If control fails, a robot's lower arm runs past its range and must land on something softer than iron. Two bumpers sit on the arm, one for each direction.

- Seat: a flat pad of 38 × 43 mm, with two M5 threads 22 mm apart along its length, 10 mm deep.
- Striker: a flat iron face, larger than the pad, that arrives square to it. Contact must begin when it is 14.5 to 17.5 mm from the pad.
- Lever: the force on the pad passes the joint's axis at 84 mm.
- Slow overrun: the drive pushes with 1,000 N m, so 12 kN.
- Full-speed strike: about 190 J. The bumper may be replaced after it.
- Oil mist and weld spatter.
- 600 a year.

A square landing lets the whole face work, so the bumper is a plain block of NBR at 90 Shore A, moulded with 2° of draft. NBR stands the oil. It measures 36 × 40 mm on its pad and is 16 mm thick, inside the contact window.

The screws must never meet the striker. They sit in two wells on a 3 mm rubber floor. Steel sleeves of 7 mm, gripped by 6.7 mm holes, let the screws tighten without crushing the rubber. With washer and button head the fastening is 6.75 mm high, which leaves 9.25 mm of rubber above it.

At 12 kN the pressure is about 12 MPa on the 1,000 mm² of flat face. A full-speed strike would need 190 J / 9.25 mm = 21 kN on average, and 12 kN more if the drive still pushes. The rubber will probably be driven down to its screws. Steel then meets iron, which the wells were meant to prevent. After such a strike the bumper is replaced with its sleeves and screws, and the threads and the striker are checked for damage; this is to be tested, with the drive pushing. To keep steel off iron, the rubber must be moulded onto a 4 mm steel plate, with countersunk M5 screws flush in it in place of the sleeves, washers and button heads. At the same 16 mm, 12 mm of rubber then stands above all the steel, and the striker can reach a screw only if the rubber breaks up; the same test must show that it holds.

The model, in build123d:

```python
"""Bumper."""

from build123d import *

DRAFT = 1.5
HERE = Location()


def grid(place, wide, high=0):
    return [place * Pos(x, y) for x in sorted({-wide / 2, wide / 2}) for y in sorted({-high / 2, high / 2})]


BUMPER_SIZE = (36, 40, 16)
BUMPER_HOLES = grid(HERE, 0, 22)


def outline(points, place=HERE):
    """A polygon; a third number rounds that corner."""
    clockwise = sum(a[0] * b[1] - a[1] * b[0] for a, b in zip(points, [*points[1:], points[0]])) < 0
    face = Face(Wire.make_polygon([(p[0], p[1], 0) for p in points[::-1 if clockwise else 1]]))
    for x, y, radius in (p for p in points if len(p) > 2 and p[2]):
        face = face.fillet_2d(radius, [face.vertices().sort_by_distance((x, y, 0))[0]])
    return place * face


def oblong(wide, high, corner=0, place=HERE):
    return outline([(x * wide / 2, y * high / 2, corner) for x, y in ((1, 1), (-1, 1), (-1, -1), (1, -1))], place)


def spin(profile, place=HERE, mode=Mode.ADD):
    """Revolves a half section (r, z) about the z of place."""
    revolve(outline(profile, place * Rot(X=90)), Axis(place.position, Plane(place).z_dir), mode=mode)


def draw(face, up, down=0, taper=DRAFT, mode=Mode.ADD):
    """Extrudes a face with draft, and the other way too if it lies on the parting."""
    extrude(face, up, taper=taper, mode=mode)
    if down:
        extrude(-face, down, taper=taper, mode=mode)


BUMPER_FLOOR = 3
BUMPER_HOLE_D = 6.7

with BuildPart() as bumper:
    draw(oblong(*BUMPER_SIZE[:2], 3), BUMPER_SIZE[2], taper=2)
    fillet(bumper.edges().group_by(Axis.Z)[-1], 1)
    for hole in BUMPER_HOLES:
        spin([(0, 0), (BUMPER_HOLE_D / 2, 0), (BUMPER_HOLE_D / 2 + 0.1, BUMPER_FLOOR), (5.4, BUMPER_FLOOR),
              (5.7, BUMPER_SIZE[2]), (0, BUMPER_SIZE[2])], hole, Mode.SUBTRACT)

result = bumper.part
```
